Two plungers rise into this part to measure doses of wash, plasma and reagent. A technician must be able to see trapped air.

Datum: drive screw's axis at this part's underside; y toward the mounting panel, z up.
- Plungers of 6 mm at (-10, -22) and 3 mm at (10, -22); their tips move from z 10 to z 50.
- Each is sealed by an O-ring of 2 mm cord, held by a plate below with 3.4 holes at x -20, 0 and 20, y -22.
- Each chamber ends in an M5 hose barb on top. Top no higher than z 75.
- A 6 mm guide rod at (0, 16) reaches z 9.
- Panel face at y 24, with 4.5 holes at x ±15, z 35.
- Pressure up to 3 bar. The slider may stop against the underside round the rod with 300 N.
- 400 a year.

Seeing air rules out metal, so the body is a block of cast acrylic, milled and then polished. At 50 × 56 × 64 mm it holds both chambers and stays below the height limit.

Only the O-rings touch the plungers. The chambers are therefore simply drilled, 6.5 and 4.5 mm, with no precision bore. They are 52 mm deep, 2 mm beyond the plungers' highest point, and narrow to 2 mm toward the ports so air can leave upward.

The seal seats are 9.3 and 6.3 mm across, which squeezes the cord by about a sixth. At 3 bar the wall stress round the larger chamber is about 0.4 MPa.

The rod enters a blind hole that keeps it aligned. A 300 N stop acts 8 mm from the panel and pulls only about 40 N on each M4 screw, with 150 N across it, which suits threads cut in acrylic.

The part in FreeCAD (millimetres):

```python
"""Pipettor body."""

import FreeCAD as App
import Part
from FreeCAD import Vector

PANEL_Y = 168
PIPETTOR_AT = (-195, 144)
BODY_Z = 142
PLUNGERS, PIPETTOR_ROD_Y = ((-10, -22, 6), (10, -22, 3)), 16
GLAND_FIX = [(-20, -22), (0, -22), (20, -22)]
PITCH = {3: 0.5, 4: 0.7, 5: 0.8, 6: 1, 8: 1, 12: 1}


def point(spot, at, axis):
    """Spots across Y lie in (x, z), across Z in (x, y)."""
    return Vector(spot[0], at, spot[1]) if axis == "Y" else Vector(spot[0], spot[1], at)


def holes(d, spots, span, axis="Z"):
    tools = []
    for spot in spots:
        start, end = point(spot, span[0], axis), point(spot, span[1], axis)
        tools.append(Part.makeCylinder(d / 2, (end - start).Length, start, end - start))
    return tools


def drilled(d, spots, span, axis="Z"):
    """Blind holes that end in the drill's point."""
    tools = []
    for spot, hole in zip(spots, holes(d, spots, span, axis)):
        start, end = point(spot, span[0], axis), point(spot, span[1], axis)
        tools.append(hole.fuse(Part.makeCone(d / 2, 0, 0.3 * d, end, end - start)))
    return tools


def tapped(d, spots, span, axis="Z"):
    """Blind threads; the core hole runs three pitches further."""
    core_end = span[1] + 3 * PITCH[d] * (1 if span[1] > span[0] else -1)
    return holes(d, spots, span, axis) + drilled(d - PITCH[d], spots, (span[0], core_end), axis)


PANEL_FACE = PANEL_Y - PIPETTOR_AT[1]
BODY_FIX = [(-15, BODY_Z + 35), (15, BODY_Z + 35)]
BODY_H = 64
CHAMBERS, CHAMBER_H, SEAL_SEAT, SEAL_ROOM = (6.5, 4.5), 52, 3.3, 2.6

body = Part.makeBox(50, PANEL_FACE + 32, BODY_H, Vector(-25, -32, 0))

tools = []
for (x, y, d), bore in zip(PLUNGERS, CHAMBERS):
    tools += holes(d + SEAL_SEAT, [(x, y)], (0, SEAL_ROOM))  # for an O-ring of 2 mm cord
    tools += drilled(bore, [(x, y)], (0, CHAMBER_H))
    tools += holes(2, [(x, y)], (CHAMBER_H, BODY_H))
    tools += tapped(5, [(x, y)], (BODY_H, BODY_H - 6))
tools += drilled(6, [(0, PIPETTOR_ROD_Y)], (0, 12))
tools += tapped(3, GLAND_FIX, (0, 8.5))
tools += tapped(4, [(x, z - BODY_Z) for x, z in BODY_FIX], (PANEL_FACE, PANEL_FACE - 10), "Y")

for tool in tools:
    body = body.cut(tool)

result = body.removeSplitter()
Part.show(result)
```
